A pipe facer hangs by a hook on a 60 mm guide rod. This pin closes the hook's mouth, so that a jammed blade can't throw the facer off, and it is pulled by hand at every joint.

Depths are along the pin's bore, from the spot face where it enters.
- Bore 16 mm: solid from 0 to 32, open across the mouth from 32 to 118, then a blind hole to 146, with an 8 mm drain from its side at 143 that lets rain and grit out.
- The rod crosses at depth 58, its axis 40 mm from the pin's.
- Spot face: 25 across, sunk up to 6 mm into the casting.
- A sprung ball of 4.5 mm presses in from the side at depth 15; its tip reaches to 6.8 mm from the axis. It must hold the pin against shaking.
- A loop of 1.5 mm wire rope keeps the pin from getting lost.
- Jam load: 9.4 kN, from the rod. Gloves, rain, grit. 200 a year.

The rod presses between two supports 86 mm apart, 26 mm from the nearer one. So 9.4 kN bends the pin with 9.4 x 26 x 60 / 86 = 171 N m. On a 15.75 mm shank that is about 445 MPa, too much for plain stainless steel. I turn it from 420 and harden it, which gives strength and a rust-resistant surface in one material.

The shank has 0.25 mm of play so that grit doesn't seize it. It is 140 mm long and reaches 22 mm into the far hole without touching bottom. A 2 mm chamfer helps it find that hole.

A 20 mm collar stops it on the spot face. The round groove at 15 mm takes the ball in any turned position, and it lies inside the near bore, away from the highest bending. A 12 mm neck carries the knob 22 mm from the spot face, out of the recess, and holds the rope's loop between collar and knob.

CAD program (build123d, mm):

```python
"""Lock pin."""

from build123d import *

PIN_D = 16
PIN_NECK_D = 12
PIN_NECK = 22
PIN_KNOB_D = 18.5
PIN_KNOB_L = 10
PIN_L = 140
PIN_COLLAR_D = 20
PIN_COLLAR_T = 4
PIN_PLAY = 0.25
DETENT_Z = -15
DETENT_FLOOR = 6.8
DETENT_R = 3
UP = (Align.CENTER, Align.CENTER, Align.MIN)
DOWN = (Align.CENTER, Align.CENTER, Align.MAX)


def level(shape, z):
    """The shape's flat faces at this height."""
    return shape.faces().filter_by(Plane.XY).filter_by_position(Axis.Z, z - 0.01, z + 0.01)


with BuildPart() as pin:
    with Locations((0, 0, PIN_NECK)):
        Cylinder(PIN_KNOB_D / 2, PIN_KNOB_L, align=UP)
    chamfer(level(pin, PIN_NECK + PIN_KNOB_L).edges(), 1)
    Cylinder(PIN_NECK_D / 2, PIN_NECK, align=UP)
    Cylinder(PIN_COLLAR_D / 2, PIN_COLLAR_T, align=UP)
    Cylinder((PIN_D - PIN_PLAY) / 2, PIN_L, align=DOWN)
    chamfer(level(pin, -PIN_L).edges(), 2)
    with Locations((0, 0, DETENT_Z)):
        Torus(DETENT_FLOOR + DETENT_R, DETENT_R, mode=Mode.SUBTRACT)

result = pin.part
```
